A rover pays out its own tether as it drives. Each of the two tether wires has a spool; design that spool. Four a year.

Distances are from the inner face of the side plate that carries the axle.

- It holds 50 m of wire, 0.5 mm over its insulation, and turns as the wire is pulled with about 0.3 N.
- It turns on two ball bearings, 10 x 15 x 4, which occupy 3 to 7 mm and 23 to 27 mm.
- A friction disc, 20 mm across, presses on its outer end at 2.3 mm with 8 N.
- A circlip on the axle needs 16.2 mm of diameter from 27.5 to 28.5 mm.
- At 30 mm a cap, 26 mm across, closes the inner end. It has two M1.6 screws on a 21.5 mm circle and turns a slip ring, to which the wire's inner end must pass.
- The surface of a guide roller lies 20 mm from the spool's axis.
- Dry indoor air with some dust.

Start with the wire. Laid turn beside turn, 50 m of 0.5 mm wire fill 50,000 x 0.25 = 12.5 cm³. Between the friction disc and the cap there are 27.7 mm; two 1.5 mm cheeks leave 24.7 for winding. On a 25 mm core the wire then builds up to 35.6 mm. The cheeks are 38 mm across, which keeps 1.2 mm of rim above the wire and 1 mm to the roller.

The core's 25 mm also gives 5 mm of wall round the bearings and room for the cap's two threads. The bearings press into a seat at each end with 0.08 mm of interference, since plastic gives. An 18 mm recess at the inner end clears the circlip. A 1.5 mm hole in the inner cheek, just above the core, lets the wire's end out to the slip ring.

It is turned from acetal rod, a seat from each end. Acetal is light, kind to thin insulation and slides well on the friction disc.

The model, in build123d:

```python
"""Spool. z runs along the axle toward the side plate, whose inner face lies at z = 37: a distance in the brief is 37 - z."""

import math
from collections import namedtuple
from build123d import *

PRESS = 0.08
LEAD = 0.3  # lead-in chamfer
MOTOR_THREAD = 5.5
SPOOL_BEARING = (10, 15, 4)
SPOOL_IN, SPOOL_OUT, SPOOL_D, SPOOL_CORE, SPOOL_CHEEK, SPOOL_WELL, SPOOL_PCD = 7, 34.7, 38, 25, 1.5, 18, 21.5
SPOOL_SEAT = 10
SPOOL_BORE = 13
PITCH = {1.6: 0.35, 2: 0.4, 3: 0.5, MOTOR_THREAD: 0.5}
DRILL_POINT = 140
DOWN = (0, 0, -1)
Drilled = namedtuple("Drilled", "at way d depth tap blind sink well reamed below", defaults=(0, False, 0, None, False, 0))


def plain(points, way, d, depth, reamed=False):
    return [Drilled(tuple(p), way, d, depth, reamed=reamed) for p in points]


def blind(points, way, size, screwed):
    """Blind tapped holes for a screw that goes in so far: the thread runs 1.5 pitches further."""
    return [Drilled(tuple(p), way, size - PITCH[size], round(screwed + 1.5 * PITCH[size] + 0.06, 1), tap=size, blind=True) for p in points]


def drilled_depth(hole):
    """How deep the drill's full diameter goes."""
    return hole.depth + (1.5 * PITCH.get(hole.tap, 0.35) + 0.05 if hole.blind else 0)


def ring_of(pcd, count, z, start=0):
    return [(pcd / 2 * math.cos(a), pcd / 2 * math.sin(a), z) for a in (math.radians(start + 360 * k / count) for k in range(count))]


def hole_shape(hole):
    r, core = (hole.tap or hole.d) / 2, hole.d / 2
    mouth = [(r, 0)]
    if hole.sink:
        mouth = [(hole.sink / 2, 0), (r, r - hole.sink / 2)]
    if hole.well:
        mouth = [(hole.well[0] / 2, 0), (hole.well[0] / 2, -hole.well[1]), (r, -hole.well[1])]
    floor = [(0, -hole.depth)]
    if hole.blind:
        deep = drilled_depth(hole)
        floor = [*[(core, -hole.depth)] * (core < r), (core, -deep), (0, -deep - core / math.tan(math.radians(DRILL_POINT / 2)))]
    with BuildPart() as tool:
        turn([(0, 0), *mouth, (r, -hole.depth), *floor])
    return tool.part


def drill(holes):
    add([Plane(hole.at, z_dir=hole.way) * hole_shape(hole) for hole in holes], mode=Mode.SUBTRACT)


def turn(profile, mode=Mode.ADD):
    """Revolves a profile of (radius, z) about z."""
    with BuildSketch(Plane.XZ) as section:
        Polygon(*profile, align=None)
    revolve(section.sketch, Axis.Z, mode=mode)


SPOOL_SEAT_R, SPOOL_OUTER_SEAT = (SPOOL_BEARING[1] - PRESS) / 2, SPOOL_OUT - 0.7 - SPOOL_BEARING[2]
SPOOL_PROFILE = [
    (SPOOL_WELL / 2, SPOOL_IN), (SPOOL_D / 2, SPOOL_IN), (SPOOL_D / 2, SPOOL_IN + SPOOL_CHEEK), (SPOOL_CORE / 2, SPOOL_IN + SPOOL_CHEEK), (SPOOL_CORE / 2, SPOOL_OUT - SPOOL_CHEEK),
    (SPOOL_D / 2, SPOOL_OUT - SPOOL_CHEEK), (SPOOL_D / 2, SPOOL_OUT), (SPOOL_SEAT_R + LEAD, SPOOL_OUT), (SPOOL_SEAT_R, SPOOL_OUT - LEAD), (SPOOL_SEAT_R, SPOOL_OUTER_SEAT),
    (SPOOL_BORE / 2, SPOOL_OUTER_SEAT), (SPOOL_BORE / 2, SPOOL_SEAT + SPOOL_BEARING[2]), (SPOOL_SEAT_R, SPOOL_SEAT + SPOOL_BEARING[2]), (SPOOL_SEAT_R, SPOOL_SEAT + 2 * LEAD),
    (SPOOL_SEAT_R + LEAD, SPOOL_SEAT + LEAD), (SPOOL_WELL / 2, SPOOL_SEAT + LEAD)]
SPOOL_WIRE_HOLE = (0, SPOOL_CORE / 2 + 1.3, SPOOL_IN)
SPOOL_HOLES = [*blind(ring_of(SPOOL_PCD, 2, SPOOL_IN), DOWN, 1.6, 3.5), *plain([SPOOL_WIRE_HOLE], DOWN, 1.5, SPOOL_CHEEK)]

with BuildPart() as spool:
    turn(SPOOL_PROFILE)
    drill(SPOOL_HOLES)

result = spool.part
```
